In a drone's body, the flight controller rides above the power distribution board. Design the shelf between them. Datum: the board's centre, x sideways, y fore and aft.

- Four spacers, 6 mm across, hold the shelf 15 mm over the board at (±24, ±24). M3 bolts pass through them from above.
- The controller measures 40 mm along x and 54 mm along y, and weighs 60 g. It is taped on a foam pad of 34 x 44 mm.
- Live power lugs stand at the shelf's height, from 34 mm out on each side in x. Upright plugs begin 37 mm out in y.
- The board below carries 44.4 V, so a slipped lead or a loose shelf must not short it.
- Damp air; vibration from the rotors.
- 100 a year.

Live lugs stand beside this shelf at its own height, so it must not conduct. Phenolic laminate insulates, and a 3 mm sheet is stiff over a span of 48 mm with only 60 g on it.

It is a square of 58 mm with 5 mm corners. That covers the controller's 54 mm length and leaves 5 mm from each hole's centre to the edge. It also stays 5 mm clear of the lugs and 8 mm clear of the plugs, so both can be reached with the shelf in place.

Four 3.4 mm holes at ±24 mm take the bolts. The middle is left whole, since the foam pad needs an unbroken surface for its tape. Outline and holes are routed from sheet in one clamping, with no tool to pay for at 100 a year.

CAD program (CadQuery, mm):

```python
"""Controller deck. Its underside lies on z = 0, 15 mm over the board; x and y run from the board's centre."""

import cadquery as cq

CLEAR = {3: 3.4, 4: 4.5}  # clearance holes
SHEET = 3  # thickness of the laminate
STACK_SCREW = 24
DECK_PLATE = 58


def corners(x, y):
    return [(-x, -y), (x, -y), (x, y), (-x, y)]


STACK_SCREWS = corners(STACK_SCREW, STACK_SCREW)

result = (
    cq.Workplane("XY")
    .rect(DECK_PLATE, DECK_PLATE)
    .extrude(SHEET)
    .edges("|Z")
    .fillet(5)
    .faces(">Z")
    .workplane(origin=(0, 0, SHEET))
    .pushPoints(STACK_SCREWS)
    .hole(CLEAR[3])
)
```
